Below an exoskeleton's knee, one block joins the knee drive to the swivel that turns the shank. Take the knee axis as datum. Two steel cheeks come down with their inner faces 61 mm apart; each has two 8 mm dowels, 57.5 mm down and 24 mm apart, that reach 13 mm in, and two M6 screws, 68.5 mm down and 15 mm apart. The drive's barrel has a radius of 48 mm. At 88 mm the swivel hangs on four M5 on a 40 mm square, with 3 mm pins 23.5 mm to each side and 11 mm behind the middle. A turning screw head, 31 mm across and 4.5 high, stands up from it, and an angle sensor, 32 mm across and held by two M2.5 screws 12 mm to each side of the middle, must sit 3.8 mm above that head, with its lead going out behind. The knee gives up to 226 N m. The shop makes four a year.

The knee's torque comes in through four dowels. Each cheek brings 113 N m, so a dowel pushes with 113 / 0.024 = 4.7 kN, and over 8 by 13 mm that is 45 MPa on the aluminium. 7075 takes this without steel inserts, and a plain block machined from five sides (top, underside, both cheek faces and back) will do.

It is 61 mm across to fit between the cheeks, 54 mm deep, and starts 50 mm below the axis, 2 mm clear of the barrel. That leaves 38 mm of height.

A 33 mm well runs down its middle. In it I leave a 3 mm web, with room for the screw head below and the sensor on top. A 10 mm hole lets the sensor see the magnet in the screw. The sensor goes in from above, and its plug leaves by an 8 mm hole at the back. The bending pulls on the swivel's screws with at most 226 / 0.04 / 2 = 2.8 kN each.

CAD program (FreeCAD, mm):

```python
"""Shank head. Between the knee's cheeks; the shank swivel hangs under it."""

import math
import FreeCAD as App
import Part
from FreeCAD import Vector

BARREL_D = 96
PLATE_T = 17
VANE_W = 25
CHEEK_T = 7
CHEEK_GAP = 1
CHEEK_SCREW = 68.5
CHEEK_PITCH = 15
CHEEK_DOWEL, DOWEL_AT, DOWEL_PITCH = (8, 20), 57.5, 24  # 226 N m shears each with 4.7 kN, 94 MPa; the screws only clamp
TANG_FROM = BARREL_D / 2 + 2
CAP_T = 4.5
SENSOR_D = 32
SENSOR_PITCH = 24
SENSOR_GAP = 0.8
BRACKET_T = 3
BARREL_HALF = VANE_W / 2 + PLATE_T
TANG_HALF = BARREL_HALF + CHEEK_GAP
SWIVEL_W = 54
SWIVEL_R = 7
SWIVEL_L = 44
SWIVEL_PITCH = 40
SWIVEL_DOWEL = (23.5, 11)
SENSOR_WEB = CAP_T + SENSOR_GAP
SENSOR_SEAT = SENSOR_WEB + BRACKET_T
KNEE_SWIVEL_Z = 88
PITCH = {2.5: 0.45, 3: 0.5, 4: 0.7, 5: 0.8, 6: 1, 8: 1.25, 10: 1.5}
POINT = math.tan(math.radians(20)) / 2  # a 140 degree drill's point, per mm of diameter
X, Y, Z = Vector(1, 0, 0), Vector(0, 1, 0), Vector(0, 0, 1)
BOTH = (1, -1)


def grid(pitch, z=0):
    return [Vector(i * pitch[0] / 2, j * pitch[1] / 2, z) for i in BOTH for j in BOTH]


def hole(shape, places, out, d, depth, thread=None, ream=None):
    """Drilled holes, with out pointing out of the metal. thread: (diameter, depth); ream: (diameter, depth)."""
    tools = []
    for p in places:
        steps = [Part.makeCone(0, d / 2, d * POINT, p - out * (depth + d * POINT), out)]
        for wide, deep in filter(None, (thread, ream)):
            steps.append(Part.makeCylinder(wide / 2, deep + 0.5, p - out * deep, out))
        drill = Part.makeCylinder(d / 2, depth + 0.5, p - out * depth, out)
        tools.append(drill.multiFuse(steps).removeSplitter())
    return shape.cut(tools)


def tapped(shape, places, out, d, depth):
    pitch = PITCH[d]
    return hole(shape, places, out, d - pitch, depth + 2.5 * pitch, thread=(d, depth))


def tapped_through(shape, places, out, d, thickness):
    pitch = PITCH[d]
    return hole(shape, places, out, d - pitch, thickness + 3.8 * pitch, thread=(d, thickness + 2.2 * pitch))


def reamed(shape, places, out, d, depth):
    return hole(shape, places, out, d - 0.2, depth + 1, ream=(d, depth))


SENSOR_HOLES = [Vector(k * SENSOR_PITCH / 2, 0, 0) for k in BOTH]
CHEEK_HOLES = [Vector(0, k * CHEEK_PITCH / 2, -CHEEK_SCREW) for k in BOTH]
CHEEK_DOWELS = [Vector(0, k * DOWEL_PITCH / 2, -DOWEL_AT) for k in BOTH]


def tang_holes(shape):
    """For the two cheeks of the joint at the origin, whose arms point down."""
    for k in BOTH:
        out = X * k
        face = out * TANG_HALF
        shape = tapped(shape, [face + p for p in CHEEK_HOLES], out, 6, 10.5)
        shape = reamed(shape, [face + p for p in CHEEK_DOWELS], out, CHEEK_DOWEL[0], CHEEK_DOWEL[1] - CHEEK_T + 0.5)
    return shape


SWIVEL_DOWELS = [Vector(k * SWIVEL_DOWEL[0], SWIVEL_DOWEL[1], 0) for k in BOTH]


def swivel_mount(shape, at):
    """Over a swivel that hangs at this place: room for the rotor screw, a web that the sensor stands on in its well, and the holes for both."""
    web = at + Z * SENSOR_WEB
    down = Z * -1
    shape = shape.cut(Part.makeCylinder(SENSOR_D / 2 + 0.5, SENSOR_WEB, at))
    shape = shape.cut(Part.makeCylinder(SENSOR_D / 2 + 0.5, SWIVEL_L, at + Z * SENSOR_SEAT))
    shape = hole(shape, [web], down, 10, BRACKET_T + 0.5)
    shape = tapped(shape, [at + p for p in grid((SWIVEL_PITCH, SWIVEL_PITCH))], down, 5, 11)
    shape = reamed(shape, [at + p for p in SWIVEL_DOWELS], down, 3, 5.5)
    return tapped_through(shape, [web + p for p in SENSOR_HOLES], down, 2.5, BRACKET_T)


part = Part.makeBox(2 * TANG_HALF, SWIVEL_W, KNEE_SWIVEL_Z - TANG_FROM, Vector(-TANG_HALF, -SWIVEL_W / 2, -KNEE_SWIVEL_Z))
part = part.makeFillet(SWIVEL_R, [e for e in part.Edges if e.BoundBox.ZLength > 1])
part = part.makeChamfer(2.5, [e for e in part.Edges if abs(e.CenterOfMass.z + TANG_FROM) < 0.001])
part = swivel_mount(part, Vector(0, 0, -KNEE_SWIVEL_Z))
part = hole(part, [Vector(0, SWIVEL_W / 2, SENSOR_SEAT + 4.2 - KNEE_SWIVEL_Z)], Y, 8, SWIVEL_W / 2 - 14)  # for the sensor's plug
part = tang_holes(part)

result = part
Part.show(result)
```
